The right side of a tilting camera ball, seen from behind, needs a support that also limits its travel. Measure x outward from the ball's middle along the tilt axis, and z up from that axis, in mm.

The ball's flat side is at x 21. From it a hollow trunnion, 12.2 in diameter and slightly tapered, reaches x 27.4; a cable leaves through it. A lug on the ball stands out to x 22.9, between radii 12 and 17 and 20° wide. With the lens level it is centred 65° above the rearward horizontal, and it swings down as the lens rises. Travel must end at 10° down and 50° up.

Below are two bosses for 2 mm tapping screws, with tops at z -14.8, at x 29.7 and 9.4 either side of the axis. The dome's inside has a radius of 45.

The ball weighs 62 g, but a hand may force it against either end with 0.8 N m. Make 60,000 a year.

The arm is a plain bearing first, so it is moulded in acetal, which needs no bush. An upright 1.8 mm thick stands on a 1.6 mm foot with two small webs. A slide from below forms the foot and its screw holes.

The bearing collar runs from x 21.25 to 27, which gives the ball 0.25 mm of end play. Its bore is 12.45 mm at the mouth and narrows outward with the trunnion's taper. A lead-in helps it slide onto the trunnion.

A fan on the upright carries both stops, at the lug's own radii of 12 to 17 mm. They leave 80.1° between them; less the 20° lug, that gives 60.1° of travel.

Forced by hand, the lug presses with 0.8 N m / 14.5 mm = 55 N. It overlaps the stop by 1.45 mm over 5 mm, so the pressure is 7.6 MPa. The foot's screws stand 18.8 mm apart, so the pulled one sees at most 800/18.8 = 43 N.

The part in build123d (millimetres):

```python
"""Bearing arm."""

import math
from functools import cache
from build123d import *

RIB = 1.0
DRAFT = 0.7
CLEAR_D = 2.3
ARM_X, ARM_T, ARM_FOOT, FOOT_T, FOOT_HALF = 23.3, 1.8, -14.8, 1.6, 12.3
ARM_SCREW_X, ARM_SCREW_Y = 29.7, 9.4
TRUNNION_D, TRUNNION_END = 12.2, 27.4
STOP_IN, STOP_OUT, STOP_SPAN, LUG_AT = 12, 17, 20, 65  # the lug stands behind and above the axis
TILT_RANGE = (-10, 50)  # lens down and up; the tilt motor takes its zero from the upper stop, and the ball's face clears the dome by a further degree
BALL_HALF = 21
X = Vector(1, 0, 0)
Z = Vector(0, 0, 1)
CUT = Mode.SUBTRACT


def tan(degrees):
    return math.tan(math.radians(degrees))


def pins(points, way, d, length, draft=DRAFT):
    """Bosses or cored holes: d across at each point, widening by the draft along the way."""
    if not draft:
        return [Solid.make_cylinder(d / 2, length, Plane(p, z_dir=way)) for p in points]
    return [Solid.make_cone(d / 2, d / 2 + length * tan(draft), length, Plane(p, z_dir=way)) for p in points]


def block(x0, x1, y0, y1, z0, z1):
    return Solid.make_box(abs(x1 - x0), abs(y1 - y0), abs(z1 - z0), Plane((min(x0, x1), min(y0, y1), min(z0, z1))))


def sector(inner, outer, middle, span):
    """A part of a ring, span degrees wide about the direction middle."""
    with BuildSketch() as shape:
        with BuildLine():
            arcs = [CenterArc((0, 0), r, middle - span / 2, span) for r in (inner, outer)]
            for end in (0, 1):
                Line(arcs[0] @ end, arcs[1] @ end)
        make_face()
    return shape.sketch


def arm_blank(head_r):
    """Upright and foot of a yoke arm, with x outward along the tilt axis"""
    foot_end = ARM_SCREW_X + 2.6
    with BuildPart() as arm:
        with BuildSketch(Plane.YZ.offset(ARM_X)):
            Circle(head_r)
            Polygon((-FOOT_HALF, ARM_FOOT), (FOOT_HALF, ARM_FOOT), (FOOT_HALF, ARM_FOOT + 5), (head_r * 0.85, head_r * 0.4), (-head_r * 0.85, head_r * 0.4), (-FOOT_HALF, ARM_FOOT + 5), align=None)
        extrude(amount=ARM_T)
        add(block(ARM_X, foot_end, -FOOT_HALF, FOOT_HALF, ARM_FOOT, ARM_FOOT + FOOT_T))
        for s in (1, -1):
            with BuildSketch(Plane.XZ.offset(s * 5.5 - RIB / 2)):
                Polygon((ARM_X + 1, ARM_FOOT + 1), (foot_end - 1, ARM_FOOT + 1), (ARM_X + 1, ARM_FOOT + 8), align=None)
            extrude(amount=RIB)
        add(pins([(ARM_SCREW_X, s * ARM_SCREW_Y, ARM_FOOT) for s in (1, -1)], Z, CLEAR_D, FOOT_T, 0), mode=CUT)
    return arm.part


@cache
def make_bearing_arm():
    """Bears the ball's trunnion and carries both tilt stops on a fan; y points ahead, where the level lens looks"""
    thrust, middle = BALL_HALF + 0.25, 180 - LUG_AT + sum(TILT_RANGE) / 2
    swing = (TILT_RANGE[1] - TILT_RANGE[0]) / 2 + STOP_SPAN + 0.05
    with BuildPart() as arm:
        add(arm_blank(TRUNNION_D / 2 + 2.5))
        extrude(Plane.YZ.offset(ARM_X) * sector(TRUNNION_D / 2 + 1, STOP_OUT, middle, 2 * swing + STOP_SPAN), amount=ARM_T, dir=X)
        add(pins([(thrust, 0, 0)], X, TRUNNION_D + 3, TRUNNION_END - 0.4 - thrust, 0))
        add(pins([(thrust, 0, 0)], X, TRUNNION_D + 0.25, 8, -DRAFT), mode=CUT)
        add(pins([(thrust, 0, 0)], X, TRUNNION_D + 1, 0.4, -45), mode=CUT)
        for s in (1, -1):
            extrude(Plane.YZ.offset(thrust + 0.2) * sector(STOP_IN, STOP_OUT, middle + s * swing, STOP_SPAN), amount=ARM_X - thrust, dir=X)
    return arm.part


result = make_bearing_arm()
```
